- Fixed tower at the centre of a lapping machine. The lower plate's spindle turns inside it, and the ring gear's sleeve turns and slides outside it.
- Heights are from the top face of the gear case lid. The lid is 25 mm thick, with a 250 mm bore and eight M12 threads on a 284 mm circle.
- Inside: two taper bearings 160 x 220 x 38, back to back. Their cups butt at 23 (fitted from below) and 300 (from above). A 180 x 220 x 15 seal starts at 375.
- Outside: an idler ring, 250 mm bore, runs on a face at 22. Above it a lift collar and two bronze bushes, all bored 250, travel 30 mm. The upper bush covers 325 to 375 at work, and a lip seal above it reaches 390.
- Load: about 10 kN down, and up to 14.2 kN sideways from the ring gear's drive (641 N m / 48 mm / cos 20°).
- Both bearings are greased in place, from the foot.
- 60 a year, in a wet shop.

One piece has to hold two bearings in line and be a journal outside, so it is a single grey iron casting, turned all over. A foam pattern is used up with each casting, and 60 a year would take 60 of them, so it is moulded in sand from a lasting wooden pattern, with a core box for the bore.

- The outside is one diameter, 249.65 mm, from flange to top. Idler, collar and sleeve all drop over it, and the bushes have 0.35 mm of play before they are pressed in.
- The cup seats are 219.96 mm, a 0.04 mm press. Above the upper seat the bore opens to 220.02 mm, so that cup slides freely until its seat.
- A 205 mm waist leaves 7.5 mm shoulders for the cups.
- The flange's screw heads sit in 13 mm deep counterbores, because the idler runs on that face.
- Grease climbs 5 mm passages in the wall. Beside the lower seat the wall is 15 mm, which leaves 5 mm on either side. The cross holes also open outward, under idler and upper bush, and grease those too.

The part in OpenSCAD (millimetres):

```openscad
// Spindle housing. The upper cup slides freely down to its seat.

$fn = 96;
TURNED_FN = 180;
eps = 0.01;

LEAD = 1.5;
SHOULDER_R = 0.8;
BUSH_PLAY = 0.35;
WIDE_PLAY = 0.12;
MAIN_PRESS = 0.04;
SLIDING = 0.02;
CASE_Z = 341;
CASE_H = 164;
LID_Z = CASE_Z + CASE_H;
LID_T = 25;
BED_Z = LID_Z + LID_T;
HOUSING_D = 250;
HOUSING_TOP = 922;
HOUSING_FLANGE_D = 316;
HOUSING_FLANGE_T = 22;
TAPER_Z = [515, 830];
GREASE_R = 117.5;
GREASE_WAYS = [[225, 562], [270, 873]];  // angle of each main bearing's passage, and the level at which it opens
HOUSING_BOLTS = [142, 8, 22.5];  // radius, count, first angle
HOUSING_SEAT = 9;
M12_CLEAR = 13.5;
M12_HEAD = 18;
BEARING_D = 220;  // 32932
BEARING_W = 38;
BORE_D = 205;

seat = BEARING_D - MAIN_PRESS;
mouth = BEARING_D + SLIDING;


function xy(p) = [p[0], p[1]];
function toward(a, b, size) = a + size * (b - a) / norm(b - a);

// A third number bevels that corner.
function bevelled(points) =
    let (n = len(points))
    [for (i = [0 : n - 1])
        let (p = points[i],
             corner = xy(p),
             before = xy(points[(i + n - 1) % n]),
             after = xy(points[(i + 1) % n]))
        each (len(p) == 3
            ? [toward(corner, before, p[2]), toward(corner, after, p[2])]
            : [corner])];

module drill(d, z0, z1) {
    translate([0, 0, min(z0, z1)])
        cylinder(d = d, h = abs(z1 - z0));
}

// A hole from the face z0 to z1 that ends in the drill's point.
module blind(d, z0, z1) {
    way = sign(z1 - z0);
    rotate_extrude()
        polygon([[0, z0 - way * eps], [d / 2, z0 - way * eps],
                 [d / 2, z1], [0, z1 + way * 0.3 * d]]);
}

// Blind tapped hole from the face z0 to z1; the core drill runs on by three pitches.
module tap(m, z0, z1, pitch) {
    way = sign(z1 - z0);
    blind(m - pitch, z0, z1 + way * 3 * pitch);
    drill(m, z0 - way * eps, z1);
}

// Children point outward at that angle, at level z.
module radial(angle, z) {
    rotate([0, 0, angle])
        translate([0, 0, z])
            rotate([90, 0, 90])
                children();
}

// M8 x 1 for a nipple at radius r, and its passage inward.
module grease_port(r, z, angle, inner_r) {
    radial(angle, z) {
        blind(4, r, inner_r);
        tap(8, r, r - 7, 1);
    }
}

// Square edges get a lead-in, square shoulders a radius.
module body() {
    neck_r = (HOUSING_D - WIDE_PLAY) / 2;
    flange_r = HOUSING_FLANGE_D / 2;
    bush_r = (HOUSING_D - BUSH_PLAY) / 2;
    top = HOUSING_TOP - BED_Z;
    lower_seat = TAPER_Z[0] + BEARING_W - BED_Z;
    upper_seat = TAPER_Z[1] - BED_Z;
    seat_end = upper_seat + BEARING_W;

    rotate_extrude($fn = TURNED_FN)
        offset(r = -SHOULDER_R, $fn = 24)
            offset(delta = SHOULDER_R)
                polygon(bevelled([
                    [neck_r, -LID_T, LEAD],
                    [neck_r, 0],
                    [flange_r, 0, LEAD],
                    [flange_r, HOUSING_FLANGE_T, LEAD],
                    [bush_r, HOUSING_FLANGE_T],
                    [bush_r, top, LEAD],
                    [mouth / 2, top, LEAD],
                    [mouth / 2, seat_end + 1],
                    [seat / 2, seat_end - 1],
                    [seat / 2, upper_seat],
                    [BORE_D / 2, upper_seat, LEAD],
                    [BORE_D / 2, lower_seat, LEAD],
                    [seat / 2, lower_seat],
                    [seat / 2, -LID_T, LEAD]
                ]));
}

difference() {
    body();

    for (k = [0 : HOUSING_BOLTS[1] - 1])
        rotate([0, 0, HOUSING_BOLTS[2] + 360 * k / HOUSING_BOLTS[1]])
            translate([HOUSING_BOLTS[0], 0, 0]) {
                drill(M12_CLEAR, -eps, HOUSING_FLANGE_T + eps);
                drill(M12_HEAD + 2, HOUSING_SEAT, HOUSING_FLANGE_T + eps);
            }

    // plugged below; idler and upper bush cover the outer mouths, and are greased by them
    for (way = GREASE_WAYS) {
        angle = way[0];
        z = way[1] - BED_Z;
        rotate([0, 0, angle])
            translate([GREASE_R, 0, 0]) {
                blind(5, -LID_T, z + 4);
                drill(6, -LID_T - eps, 8 - LID_T);
            }
        radial(angle, z)
            drill(4, 0, HOUSING_D / 2);
        grease_port(HOUSING_FLANGE_D / 2, HOUSING_FLANGE_T / 2, angle, GREASE_R + 1);
    }
}
```
